- Top of a drone's exchangeable camera head; turns 25° into a ring above. Heads weigh up to 0.4 kg.
- Datum: axis, and the joint face as height zero.
- Ring: lip of 35.5 mm bore radius, 1.3 mm thick. Openings to radius 40.8 mm at 77-111°, 225-255° and 321-349°, each end 3.2 mm narrower. Above the lip, 6.4 mm wide lobes stand at 45°, 135°, 225° and 315°.
- Latch teeth at 18° and 198°: 5 mm wide, reaching out to radius 32.8 mm, from height 1.4 up, with a 0.6 mm chamfer on the lower outer edge; they draw in 1.7 mm. From the teeth out to radius 41 mm, the latches' underside is at height 3.2.
- Head shell: outer radius 43.5, inner 41.9 mm, rim at -1.5. M2 inserts at -3.3, radius 39.2 mm, at 55°, 145°, 235° and 325°.
- Carries a 22 mm contact disc on top with its lead through a 6 mm grommet for 1.5 mm plate, and M2 patterns of 20 and 30.5 mm square below, one for a 2 W video unit.
- 120 a year.

One piece has to lock, centre, carry the electronics and spread 2 W of heat, so it is aluminium. Nearly all its faces are round: it is turned from both sides, then lugs, notches and holes are milled.

The plate is 1.5 mm thick. A spigot of 35.3 mm radius centres it in the lip with 0.2 mm of play. Three lugs, 1.6 mm thick, reach to 39.1 mm and pass 0.1 mm above the lip. They are about 14, 12 and 10 mm wide, so the head enters one way only. The ring's lobes stop them at both ends of the turn.

Two notches, 5.4 mm wide, take the latch teeth. The spigot's inner edge has a 0.6 mm chamfer, which pushes the teeth aside as the head goes in.

Below, a skirt of 41.8 mm radius centres the shell and meets the tops of its inserts. A recess 0.3 mm deep centres the contact disc.

The part in CadQuery (millimetres):

```python
"""Bayonet plate. Heights count from the ground under the standing drone; the joint face, the brief's zero, is at RING_Z."""

import math
import cadquery as cq

BODY_R = 43.5
PLATE_Z = 92.8  # bayonet plate, top of the head shell
RING_Z = 94.3  # bayonet ring
GLUE_GAP = 0.1  # on the diameter of a bonded seat
HUB_SCREW_XY, STACK_XY = 10, 15.25  # 20 x 20 and 30.5 x 30.5 board patterns
CUTTER_R = 1.6  # inside corners of milled pieces
LIP_Z = 95.6
LOBE_HALF = 3.2
SPIGOT_R, SPIGOT_BORE_R, SPIGOT_TOP, LUG_R, LUG_UNDER = 35.3, 32, 97.3, 39.1, 95.7
LUGS = ((103, 135), (250, 279), (-13, 13))  # unequal, so that the head fits one way
SKIRT_R, SKIRT_BORE_R, SKIRT_Z = 41.8, 36.5, 91
HEAD_SCREW_R, HEAD_SCREW_ANGLES = 39.2, (55, 145, 235, 325)
LEAD_HOLE_D, LEAD_HOLE_Y = 6, -17.5
DISC_D, DISC_SEAT = 22, 0.3  # the contact disc and its centring recess
BAYONET_LEAD_IN = 0.6  # chamfers of lip, spigot and teeth: the head pushes the latches aside
LATCH_ANGLES = (18, 198)
LATCH_STEM = 2.5
TOOTH_NOTCH, TOOTH_NOTCH_Z = LATCH_STEM + 0.2, LIP_Z - 0.2
M2_HOLE = 2.2
M2_COUNTERSINK = 4.5
LEAD_IN = 0.3  # chamfer of turned ends


def polar(r, angle):
    return r * math.cos(math.radians(angle)), r * math.sin(math.radians(angle))


def ring_of(r, angles):
    return [polar(r, a) for a in angles]


def square(half):
    return [(x, y) for x in (-half, half) for y in (-half, half)]


def spun(points):
    """A body of revolution about z from its (r, z) outline."""
    return cq.Workplane("XZ").polyline(points).close().revolve(360, (0, 0, 0), (0, 1, 0))


def lug(a0, a1):
    r0 = SPIGOT_R - 1
    # their ends stop on the ring's lobes
    inner, outer = (math.degrees(math.asin(LOBE_HALF / r)) for r in (r0, LUG_R))
    return (
        cq.Workplane("XY", origin=(0, 0, LUG_UNDER))
        .moveTo(*polar(r0, a0 + inner))
        .lineTo(*polar(LUG_R, a0 + outer))
        .threePointArc(polar(LUG_R, (a0 + a1) / 2), polar(LUG_R, a1 - outer))
        .lineTo(*polar(r0, a1 - inner))
        .close()
        .extrude(SPIGOT_TOP - LUG_UNDER)
    )


lugs = cq.Workplane("XY", origin=(0, 0, LUG_UNDER)).circle(SPIGOT_R).extrude(SPIGOT_TOP - LUG_UNDER)
for a0, a1 in LUGS:
    lugs = lugs.union(lug(a0, a1))
lugs = (
    lugs.edges("|Z")
    .filter(lambda e: abs(math.hypot(e.Center().x, e.Center().y) - SPIGOT_R) < 0.01)
    .fillet(CUTTER_R)
)

plate = spun([
    (0, PLATE_Z),
    (SKIRT_BORE_R, PLATE_Z),
    (SKIRT_BORE_R, SKIRT_Z),
    (SKIRT_R - LEAD_IN, SKIRT_Z),
    (SKIRT_R, SKIRT_Z + LEAD_IN),
    (SKIRT_R, PLATE_Z),
    (BODY_R, PLATE_Z),
    (BODY_R, RING_Z),
    (SPIGOT_R, RING_Z),
    (SPIGOT_R, LUG_UNDER),
    (0, LUG_UNDER),
])
plate = plate.union(lugs)
plate = plate.cut(spun([
    (0, RING_Z),
    (SPIGOT_BORE_R, RING_Z),
    (SPIGOT_BORE_R, SPIGOT_TOP - BAYONET_LEAD_IN),
    (SPIGOT_BORE_R + BAYONET_LEAD_IN, SPIGOT_TOP),
    (0, SPIGOT_TOP),
]))

notch = (
    cq.Workplane("XY")
    .box(8, 2 * TOOTH_NOTCH, SPIGOT_TOP - TOOTH_NOTCH_Z, centered=(False, True, False))
    .translate((30, 0, TOOTH_NOTCH_Z))
)
for angle in LATCH_ANGLES:
    plate = plate.cut(notch.rotate((0, 0, 0), (0, 0, 1), angle))

result = (
    plate.copyWorkplane(cq.Workplane("XY", origin=(0, 0, RING_Z)))
    .pushPoints([(0, 0)])
    .hole(DISC_D + GLUE_GAP, DISC_SEAT)
    .pushPoints(square(STACK_XY) + square(HUB_SCREW_XY))
    .hole(M2_HOLE)
    .pushPoints([(0, LEAD_HOLE_Y)])  # the contact disc's lead
    .hole(LEAD_HOLE_D)
    .pushPoints(ring_of(HEAD_SCREW_R, HEAD_SCREW_ANGLES))
    .cskHole(M2_HOLE, M2_COUNTERSINK, 90)
)
```
